- Holds one main guide bush at a corner of a press die's upper half. The bush runs on a ball cage round a 38 mm post, at 40 strokes a minute.
- Datum: the post's axis, and the top of the spacer that the holder stands on.
- Bush: 59.7 mm outside, 48 mm bore, 68 mm long, starting at the spacer. It is bonded in last, while it sits on its post, so the bond must take up small errors of position.
- Spacer: 126 x 72 x 22 mm, on a 45 mm steel shoe.
- The holder must stay square to the spacer and keep its place when it is taken off and refitted.
- Room: 65 mm from the axis along the shoe, 38 mm across it.
- Oil and grease are always present.
- Four are needed a year.

The bush has to stand square on the spacer, and a refitted holder has to return to the same place. Four a year do not pay for a casting pattern, so each holder is milled from solid C45 and blackened. Sole and bush seat are cut in one clamping, which ties them to each other.

The 60 mm seat leaves 0.15 mm all round the bush for the bond. Round it stands a 70 mm boss with a 5 mm wall, 68 mm high, so that the bush is held over its whole length.

The flange is 126 x 72 x 26 mm. Four M10 screws stand at ±50 and ±22 mm, which leaves about 12 mm between boss and screw heads. Two 8 mm dowel holes at ±50 mm are blind from below and 16 mm deep, for dowels that stand in the shoe. A shallow 90 mm recess surrounds the boss.

The holes alone would also let a holder go on turned by 180° or at another corner, and a bush bonded up to 0.15 mm off centre would then stand up to 0.3 mm out of place. So each holder has its corner's number stamped 5 mm high into the outer end of the flange, before blackening. The shoe's designer is asked for the same number, also 5 mm high, in the shoe's edge below it. The holder goes back number to number, with its number facing outward.

CAD program (CadQuery, mm):

```python
"""Guide holder."""

import cadquery as cq

EDGE = 1
DOWEL_SLIP = 0.015
HOLDER_L, HOLDER_W, HOLDER_R, HOLDER_H = 126, 72, 3, 68
FLANGE_T = 26
BOSS_D = 70
RELIEF_D = 90
RELIEF_DEPTH = 3
BUSH_D = 60
HOLDER_SCREWS = [(-50, -22), (50, -22), (-50, 22), (50, 22)]
HOLDER_DOWELS = [(-50, 0), (50, 0)]  # blind, from the sole
CLEARANCE = {4: 4.5, 6: 6.6, 8: 9, 10: 11, 16: 17.5}
DOWEL_IN = {6: 14, 8: 16, 10: 22}  # depth of the reamed hole for each dowel diameter


# Flange with a chamfered rim at the back; the corner's number is stamped into its outer end
holder = (
    cq.Workplane("XY")
    .box(HOLDER_L, HOLDER_W, FLANGE_T, centered=(True, True, False))
    .edges("|Z").fillet(HOLDER_R)
    .faces("<Z").edges().chamfer(EDGE)
)

# Screw holes, and dowel holes drilled and reamed from the back
screws = cq.Workplane("XY").pushPoints(HOLDER_SCREWS).circle(CLEARANCE[10] / 2).extrude(FLANGE_T)
drilled = cq.Workplane("XY").pushPoints(HOLDER_DOWELS).circle(7.8 / 2).extrude(DOWEL_IN[8] + 2)
reamed = cq.Workplane("XY").pushPoints(HOLDER_DOWELS).circle((8 + DOWEL_SLIP) / 2).extrude(DOWEL_IN[8])
holder = holder.cut(screws).cut(drilled).cut(reamed)

# Relief around the boss
relief_z = FLANGE_T - RELIEF_DEPTH
relief = cq.Workplane("XY", origin=(0, 0, relief_z)).circle(RELIEF_D / 2).extrude(2 * RELIEF_DEPTH)
holder = holder.cut(relief)

# Boss, bored through for the bush
boss = cq.Workplane("XY", origin=(0, 0, relief_z)).circle(BOSS_D / 2).extrude(HOLDER_H - relief_z)
bore = cq.Workplane("XY").circle(BUSH_D / 2).extrude(HOLDER_H)
holder = holder.union(boss).cut(bore)
holder = holder.faces(">Z").edges().chamfer(EDGE)

result = holder
```
